- Four of these hold the instrument plate on a survey boat's deck; crews undo them by hand, often with wet or gloved fingers.
- Stack under the head: 3 mm plate and 2 mm deck, both with 5.5 mm holes, then an M5 threaded insert 8 mm long.
- The hole is blind and ends 10 mm below the deck's underside.
- Load: if the boat tips over, the instrument pulls with 80 N. Let one screw bear all of it, in case the others are loose.
- River water, silt and sun; must not seize or rust.
- 480 a year.

Length follows from the stack: 3 + 2 + 8 = 13 mm uses the whole insert and stops 2 mm short of the blind end.

Stainless steel 316 resists rust without a coating that fingers would wear off. The screw is turned from bar in one piece, and the head, drawn plain, is knurled for wet hands. The head is 15 mm across and 7 mm high, on a 10 mm neck that lifts it 3 mm off the plate so that fingertips get round it. The neck also covers the 5.5 mm hole and bears on the plate.

Under the neck the shank is relieved to 4 mm for 2 mm, so the thread runs out cleanly and the neck seats flat. That is the weakest section: 80 N / 12.6 mm² = 6.4 MPa, which is very little for this steel.

The part in FreeCAD (millimetres):

```python
"""Well thumbscrew."""

import FreeCAD as App
import Part
from FreeCAD import Vector


def thumbscrew_profile(thread, length, head_d, neck_d):
    r, head, neck, relief = thread / 2, head_d / 2, neck_d / 2, thread / 2 - 0.5
    return [(0, -length), (r - 0.6, -length), (r, 0.6 - length), (r, -2), (relief, -2), (relief, 0), (neck, 0), (neck, 3),
            (head - 0.5, 3), (head, 3.5), (head, 9.5), (head - 0.5, 10), (0, 10)]


WELL_THUMBSCREW = (5, 13, 15, 10)
profile = thumbscrew_profile(*WELL_THUMBSCREW)

points = [Vector(x, 0, z) for x, z in profile]
face = Part.Face(Part.makePolygon(points + points[:1]))
result = face.revolve(Vector(0, 0, 0), Vector(0, 0, 1), 360)

Part.show(result)
```
